Thirteen hinged knuckles in a test hand must open again after a cord has bent them, about as firmly as a slack human finger: some 40 N mm/rad. With the finger straight, its weight puts up to 8 N mm on a knuckle, which must not sag. There is room round an 8.6 mm hub, in a space 8.1 mm long between a web and a fork's cheek. The bones offer a 1.8 mm hole on one side of the joint and a 1.8 mm high slot on the other. Both run 12 mm from the pin's axis, square to it, about 5 mm below it and 6.5 mm apart along it. A knuckle bends up to 100°. The yearly need is 65, for indoor use.

A torsion spring round the hub uses space the joint already has. I coil it from 0.9 mm spring steel wire, 4.93 turns on a 10.8 mm mean diameter. The rate is E d⁴ / (64 D n) = 206,000 × 0.656 / (64 × 10.8 × 4.93) = 39.7 N mm/rad.

An 18° preload gives 12 N mm when straight, against the 8 N mm of weight. Play on the hub takes up some angle too. The legs press on the bones with their tips, so the coil rises by (9.9 - 8.6) / 2 = 0.65 mm until it meets the hub, and each leg tilts by 0.65 / 11 = 0.06 rad, together 7°. A spring wound with its legs in line would let the finger sag by 8 / 39.7 = 0.2 rad, or 12°, and by these 7°, about 19° in all. So the free spring has its outer leg turned back 18 + 7 = 25°, the way that unwinds the coil, which leaves 4.93 turns. The leg is pressed in line to enter its hole. At 100° the coil is wound up by 125° at most: the moment is 39.7 × 2.18 = 87 N mm, and the wire sees 32 M / (π d³) = 1,210 MPa before curvature is counted, which suits spring wire of this size.

The coil tightens as the knuckle bends: its bore shrinks from 9.9 to about 9.2 mm and still clears the hub. It is wound open at a 1.3 mm pitch, so it is 7.4 mm long and fills most of the 8.1 mm space without binding. The straight legs are 11 mm long, one for the hole and one for the slot, and need no hooks or screws.

The model, in FreeCAD:

```python
"""Knuckle spring, drawn free: its outer leg stands 25 degrees back, and is pressed in line with the inner one to fit a straight knuckle. Straightens a knuckle, and is stiff enough to keep the finger from folding under its own weight."""

import FreeCAD as App
import Part
from FreeCAD import Vector

SPRING_R = 5.4
SPRING_TURNS = 5
SPRING_WIRE = 0.9
SPRING_LEG = 11
SPRING_PRELOAD = 18  # degrees, in a straight knuckle
SPRING_PLAY = 7  # degrees that the legs tilt before the coil meets its hub
SPRING_W = 6.5  # wound open, so that it fills its hub
wire = SPRING_WIRE
leg = SPRING_LEG
inner_at = SPRING_W
turns = SPRING_TURNS - (SPRING_PRELOAD + SPRING_PLAY) / 360  # when free

coil = Part.makeHelix(inner_at / turns, inner_at, SPRING_R, 0, True)
coil.Placement = App.Placement(
    Vector(0, inner_at, 0),
    App.Rotation(Vector(0, 0, -1), Vector(1, 0, 0), Vector(0, -1, 0)),
)
path = coil.Edges[0]
start = path.valueAt(path.FirstParameter)
tangent = path.tangentAt(path.FirstParameter)
profile = Part.Wire(Part.Circle(start, tangent, wire / 2).toShape())
part = Part.Wire(path).makePipeShell([profile], True, True)

legs = []
for end in [f for f in part.Faces if isinstance(f.Surface, Part.Plane)]:
    normal = end.normalAt(0, 0)
    legs.append(end.extrude(Vector(normal.x, 0, normal.z).normalize() * leg))  # square to the pin

result = part.fuse(legs)
Part.show(result)
```
